- One of two crossing levers of hedge shears, from cutting edge to handle root; 20,000 a year, used outdoors.
- Datum: pivot axis, and the plane where it slides on the other lever.
- Pivot: 10.35 mm plain journal, ending 4.5 mm above the plane. A 20 mm washer bears at 5 mm, with 830 N.
- Other blade: its tip, 225 mm ahead, is bowed 1.05 mm past the plane. Its stop face lies on the closing line, 63 mm behind the pivot, 9 mm up.
- Handle: axis 15.5° off the closing line, rising 25°. Its ferrule starts 70 mm behind the pivot, 12.6 mm up, slotted 15.6 × 10.6 mm. Behind it is a mortise 13.8 × 8.8 mm, ending 92 mm in. An 8 mm steel rod, to be joined on, starts 84 mm in.
- Load: 250 N sideways, 251 mm behind the pivot and 97 mm up.
- Cuts 5 mm shoots over 180 mm, and 10 mm stems near the pivot, which mustn't slide away.

The moment has to pass from handle to edge without a loose joint, so this is one drop forging in C45, hardened and tempered after the rod is welded on. Dies pay at 20,000 a year.

The blade is 6 mm thick at the pivot. Its inner face follows a 14 m arc that ends 1.05 mm past the plane, like its partner's, so the edges press together where they cross. A notch of 10 mm radius, 21 mm ahead of the pivot, cradles the stem.

The hole is reamed to 10.5 mm for 0.15 mm of play, and a 21 mm spot face seats the washer. The lug is cut off flat on the closing line to meet the other stop.

The root is milled to 14 × 9 mm, 0.2 mm tight in the mortise, with a square shoulder for the ferrule. With the hand 200 mm out it sees 250 × 200/294 mm³ ≈ 170 MPa. The step behind the ride, 6 mm thick, sees more, roughly 250 MPa with the twist; tempered C45 carries both.

CAD program (FreeCAD, mm):

```python
"""Upper blade. Reamed to turn on the bolt's journal, with a seat for the washer and the limb notch."""

import FreeCAD as App
import Part
from FreeCAD import Vector
from math import atan2, copysign, degrees, radians, sqrt, tan

THICK, TIP_THICK, TAPER_FROM = 6, 2.5, 30
TIP, CROWN, WAIST, RIDE = (228.5, -0.3), (163, 28), (-4, 16), (-21.5, 17.5)  # corners of the back
TIP_R, CROWN_R, WAIST_R, CORNER_R = 2.5, 70, 40, 3
EDGE_R, BACK_R = 1600, 150
RIDE_FROM, BOW_R, BOW = -15, 14000, 1.05  # ahead of the ride the inner face is an arc, whose tip ends BOW past the ride's plane
BEVEL, EDGE_BEVEL, EDGE_HEIGHT = 30, 45, 2
NOTCH, NOTCH_R, NOTCH_SLOPE = (21, -18.5), 10, 30
STEP_AT, STEP_ANGLE, STEP_R = 28.5, 47, 1  # the step from the ride up to the shank
SEAT, SEAT_D = 5, 21  # the upper blade's spot face for the washer
DRAFT, FORGE_R, STOCK = 7, 1.5, 1
SPLAY, CRANK, CRANK_R = 15.5, 25, 8
SHANK_W, FLARE_AT, THROAT_AT, CRANK_AT = 20, 28, 39, 41
LUG_FROM, LUG_AT, LUG_H, SHOULDER_AT, SHOULDER_STOCK = 4, 21, 10, 28, 4.5
ROOT_W, ROOT_T, ROOT_R, ROOT_FILLET, ROOT_L, ROOT_TAPER = 14, 9, 2, 1, 72, 12  # the tang's forged root
TANG_D = 8
PIVOT_HOLE = 10.5
PIVOT_CHAMFER = 0.3
TANG_FROM = ROOT_L + ROOT_TAPER
UP = Vector(0, 0, 1)
NECK = App.Placement(Vector(0, 0, 0), App.Rotation(UP, 180 + SPLAY))
CRANKED = App.Placement(Vector(CRANK_AT, 0, CRANK_R), App.Rotation(Vector(0, 1, 0), -CRANK)) * App.Placement(
    Vector(0, 0, -CRANK_R), App.Rotation()
)


def neck(x, y):
    """The place in the blade's plane of a point given along and across the neck."""
    return NECK.multVec(Vector(x, y, 0))


FLARE = neck(FLARE_AT, SHANK_W / 2)


def arc(start, end, radius, normal):
    """An arc that bulges to the left of its way, seen against the normal, or to the right if the radius is negative."""
    chord = end - start
    sag = abs(radius) - sqrt(radius**2 - chord.Length**2 / 4)
    left = normal.cross(chord).normalize()
    return Part.Arc(start, (start + end) * 0.5 + left * copysign(sag, radius), end).toShape()


def inside(side, point):
    """How far inside one side of an outline a point lies, and the direction further in."""
    start, end, centre = side
    if centre is None:
        inward = UP.cross(end - start).normalize()
        return (point - start).dot(inward), inward
    inward = centre - point
    depth = start.distanceToPoint(centre) - inward.Length
    return depth, inward.normalize()


def meet(sides, depth, point):
    """The point that lies at one depth inside two sides, sought from their corner."""
    for _ in range(12):
        (d1, n1), (d2, n2) = [inside(side, point) for side in sides]
        e1, e2 = depth - d1, depth - d2
        det = n1.x * n2.y - n1.y * n2.x
        point = point + Vector((e1 * n2.y - e2 * n1.y) / det, (e2 * n1.x - e1 * n2.x) / det, 0)
    return point


def bend(sides, point, radius, inset, rise):
    """A corner's centre, if it is rounded, and the sloping lines where its drafted face starts and ends."""
    if not radius:
        ramp = (point, meet(sides, inset, point) + rise)
        return None, ramp, ramp
    before, after = [inside(side, point)[1] for side in sides]
    depth = copysign(radius, before.cross(after).z)
    centre = meet(sides, depth, point)
    ramps = []
    for side in sides:
        inward = inside(side, centre)[1]
        ramps.append((centre - inward * depth, centre - inward * (depth - inset) + rise))
    return centre, ramps[0], ramps[1]


def wall(first, last, centre):
    """The drafted face between two sloping lines, flat or round a centre."""
    if centre is None:
        return Part.Face(Part.makePolygon([first[0], last[0], last[1], first[1], first[0]]))
    a, b = first[0] - centre, last[0] - centre
    turn = degrees(atan2(a.cross(b).z, a.dot(b)))
    return Part.makeLine(*first).revolve(centre, Vector(0, 0, copysign(1, turn)), abs(turn))


def drafted(outline):
    """The solid inside an outline, drafted both ways from its plane.

    Each corner comes with its radius and the radius of the side that follows, 0 if sharp or straight.
    """
    count = len(outline)
    points = [Vector(*corner[0]) for corner in outline]
    sides = []
    for i in range(count):
        start, end, radius = points[i], points[(i + 1) % count], outline[i][2]
        sides.append((start, end, arc(start, end, radius, UP).Curve.Center if radius else None))

    inset = THICK * tan(radians(DRAFT))
    faces = []
    for height in (THICK, -THICK):
        rise = Vector(0, 0, height)
        bends = [bend((sides[i - 1], sides[i]), points[i], outline[i][1], inset, rise) for i in range(count)]
        walls = []
        for i, (centre, first, last) in enumerate(bends):
            if centre is not None:
                walls.append(wall(first, last, centre))
            walls.append(wall(last, bends[(i + 1) % count][1], sides[i][2]))
        rim = [e for w in walls for e in w.Edges if all(abs(v.Z - height) < 1e-6 for v in e.Vertexes)]
        faces += walls + [Part.Face(Part.Wire(rim))]
    return Part.makeSolid(Part.Shell(faces))


def slab(start, end, radius, level):
    """All that lies between an arc along the blade and a level, right across the blade."""
    y = 2 * CROWN[1]
    a, b = Vector(start[0], y, start[1]), Vector(end[0], y, end[1])
    rest = Part.makePolygon([b, Vector(b.x, y, level), Vector(a.x, y, level), a])
    wire = Part.Wire([arc(a, b, radius, Vector(0, -1, 0))] + rest.Edges)
    return Part.Face(wire).extrude(Vector(0, -2 * y, 0))


def edge_line(start):
    """The cutting edge, from x = start to the tip."""
    line = arc(FLARE, Vector(*TIP), -EDGE_R, UP)
    first = (start - FLARE.x) / (TIP[0] - FLARE.x)
    begin, end = line.FirstParameter, line.LastParameter
    return line.Curve.toShape(begin + first * (end - begin), end)


def halving():
    """The room for the other blade: all that lies under the ride and the bow, ahead of the step."""
    step = Part.makeBox(TIP[0] + STEP_AT, 2 * TIP[0], 2 * THICK, Vector(-STEP_AT, -TIP[0], -2 * THICK))
    brink = min(step.Edges, key=lambda e: e.CenterOfMass.x - e.CenterOfMass.z)
    step = step.makeFillet(STEP_R, [brink]).rotated(Vector(0, 0, 0), UP, STEP_ANGLE)
    ahead = Part.makeBox(2 * TIP[0], 4 * TIP[0], 4 * TIP[0], Vector(RIDE_FROM, -2 * TIP[0], -2 * TIP[0]))
    # In the pair, the bows press the edges together where they cross.
    bow = slab((RIDE_FROM, 0), (TIP[0], -BOW), BOW_R, -2 * THICK)
    return step.cut(ahead).fuse(bow)


def plate():
    """Blade, ride and neck with the forging's draft and rounds, before the room for the other blade is cut out."""
    throat = neck(THROAT_AT, -SHANK_W / 2)
    inner = neck(CRANK_AT + THICK, -SHANK_W / 2)
    outer = neck(CRANK_AT + THICK, SHANK_W / 2)
    part = drafted([
        (FLARE, WAIST_R, -EDGE_R),
        (TIP, TIP_R, -BACK_R),
        (CROWN, CROWN_R, 0),
        (WAIST, WAIST_R, 0),
        (RIDE, CORNER_R, 0),
        (throat, CORNER_R, 0),
        (inner, 0, 0),
        (outer, 0, 0),
    ])

    # the outer face thins towards the tip, along an arc that starts level
    length, drop = TIP[0] - TAPER_FROM, THICK - TIP_THICK
    thinning = slab((TAPER_FROM, THICK), (TIP[0], TIP_THICK), (length**2 + drop**2) / (2 * drop), 2 * THICK)
    behind = Part.makeBox(2 * THICK, 2 * SHANK_W, 4 * THICK, Vector(CRANK_AT, -SHANK_W, -2 * THICK))
    behind = behind.rotated(Vector(0, 0, 0), UP, 180 + SPLAY)
    part = part.cut(thinning).cut(behind)

    # round the broad faces where they meet the drafted sides, but not at the neck's end
    end = min(part.Faces, key=lambda f: f.CenterOfMass.distanceToPoint(neck(CRANK_AT, 0)))
    broad, sides = [], []
    for face in part.Faces:
        normal = face.normalAt(*face.Surface.parameter(face.CenterOfMass))
        if abs(normal.z) > 0.9:
            broad.append(face)
        elif not face.isSame(end):
            sides.append(face)
    rim = [e for f in sides for e in f.Edges]
    edges = [e for f in broad for e in f.Edges if any(e.isSame(r) for r in rim)]
    return part.makeFillet(FORGE_R, edges)


def lug():
    """The shank behind the crank with its stop lug, leant so that its draft lies about the dies' upright stroke."""
    half, end = SHANK_W / 2, SHOULDER_AT + SHOULDER_STOCK
    part = drafted([
        ((-CRANK_R, half), 0, 0),
        ((-CRANK_R, -half), 0, 0),
        ((LUG_FROM, -half), CORNER_R, 0),
        ((LUG_AT, -half - LUG_H), CORNER_R, 0),
        ((end, -half), CORNER_R, 0),
        ((end, half), 0, 0),
    ])
    edges = [e for e in part.Edges if abs(e.CenterOfMass.z) > 0.9 * THICK and e.BoundBox.XMax > 0]
    part = part.makeFillet(FORGE_R, edges)
    lean = App.Matrix(1, 0, tan(radians(CRANK)), 0, 0, 1, 0, 0, 0, 0, 1, 0, 0, 0, 0, 1)
    return part.transformGeometry(lean)


def shank():
    """Crank, lug and tang root of the upper blade, as forged."""
    room = Part.makeBox(
        SHOULDER_AT + SHOULDER_STOCK, 4 * SHANK_W, 4 * THICK, Vector(0, -2 * SHANK_W, -2 * THICK)
    )
    part = lug().common(room)
    front = min(part.Faces, key=lambda f: f.CenterOfMass.x)
    crank = front.revolve(Vector(0, 0, CRANK_R), Vector(0, 1, 0), CRANK)
    part = part.fuse(crank).fuse(forged_root())
    part.Placement = NECK * CRANKED
    return part


def slot(x, width, thick):
    """The outline of a round-ended section across the root."""
    flat, half = (width - thick) / 2, thick / 2
    a, b = Vector(x, -flat, half), Vector(x, flat, half)
    c, d = Vector(x, flat, -half), Vector(x, -flat, -half)
    return Part.Wire([
        Part.LineSegment(a, b).toShape(),
        Part.Arc(b, Vector(x, width / 2, 0), c).toShape(),
        Part.LineSegment(c, d).toShape(),
        Part.Arc(d, Vector(x, -width / 2, 0), a).toShape(),
    ])


def forged_root():
    """Its tapered end leads into the handle, and takes the tang's weld."""
    width, thick = ROOT_W + 5 * STOCK, ROOT_T + 2.5 * STOCK
    root = Part.Face(slot(SHOULDER_AT, width, thick)).extrude(Vector(ROOT_L, 0, 0))
    end = Part.makeLoft(
        [slot(SHOULDER_AT + ROOT_L, width, thick), slot(SHOULDER_AT + TANG_FROM, TANG_D + STOCK, TANG_D)], True
    )
    return root.fuse(end)


def root_trim():
    """What is milled from round the root: it leaves flats that key the handle, a fillet and a square shoulder."""
    length = TANG_FROM + STOCK
    root = Part.makeBox(length, ROOT_W, ROOT_T, Vector(SHOULDER_AT, -ROOT_W / 2, -ROOT_T / 2))
    root = root.makeFillet(ROOT_R, [e for e in root.Edges if e.BoundBox.XLength > 1])
    part = Part.makeCylinder(SHANK_W + ROOT_W, length, Vector(SHOULDER_AT, 0, 0), Vector(1, 0, 0)).cut(root)
    shoulder = min(part.Faces, key=lambda f: f.CenterOfMass.x)
    edges = [e for w in shoulder.Wires if not w.isSame(shoulder.OuterWire) for e in w.Edges]
    part = part.makeFillet(ROOT_FILLET, edges)
    part.Placement = NECK * CRANKED
    return part


def notch(radius):
    """The limb notch: bevelled above the inner face, drafted below it."""
    high = THICK + STOCK
    below = Part.makeCone(radius + high * tan(radians(DRAFT)), radius, high, Vector(*NOTCH, -high))
    above = Part.makeCone(radius, radius + high * tan(radians(NOTCH_SLOPE)), high, Vector(*NOTCH, 0))
    return below.fuse(above)


def bevels():
    """The main bevel and the steeper one at the edge: start along the blade, height at the outline, angle."""
    lift = EDGE_HEIGHT * (1 - tan(radians(BEVEL)) / tan(radians(EDGE_BEVEL)))
    return [(NOTCH[0], lift - BOW, BEVEL), (NOTCH[0], -BOW, EDGE_BEVEL)]


def bevel(start, lift, angle):
    """The wedge that one bevel takes off the outer face."""
    edge, slope, high = edge_line(start), tan(radians(angle)), THICK + STOCK
    origin, centre = edge.valueAt(edge.FirstParameter), edge.Curve.Center
    inward = (centre - origin).normalize()
    corners = [(-STOCK, lift - STOCK * slope), ((high - lift) / slope, high), (-STOCK, high)]
    points = [origin + inward * x + UP * z for x, z in corners]
    profile = Part.Face(Part.makePolygon(points + points[:1]))
    return profile.revolve(centre, UP, degrees(edge.LastParameter - edge.FirstParameter))


def blade():
    """The forging as milled and ground."""
    # the lug's stop face
    stop = Part.makeBox(2 * SHOULDER_AT, LUG_H, 8 * THICK, Vector(-CRANK_AT - 2 * SHOULDER_AT, 0, -4 * THICK))
    part = plate().fuse(shank()).cut(halving()).cut(root_trim()).cut(stop)
    for sizes in bevels():
        part = part.cut(bevel(*sizes))
    return part


hole = Part.makeCylinder(PIVOT_HOLE / 2, 2 * THICK, Vector(0, 0, -THICK))
seat = Part.makeCylinder(SEAT_D / 2, THICK - SEAT, Vector(0, 0, SEAT))
chamfer = Part.makeCone(PIVOT_HOLE / 2 + PIVOT_CHAMFER, PIVOT_HOLE / 2, PIVOT_CHAMFER)
result = blade().cut(notch(NOTCH_R)).cut(seat).cut(hole).cut(chamfer)
Part.show(result)
```
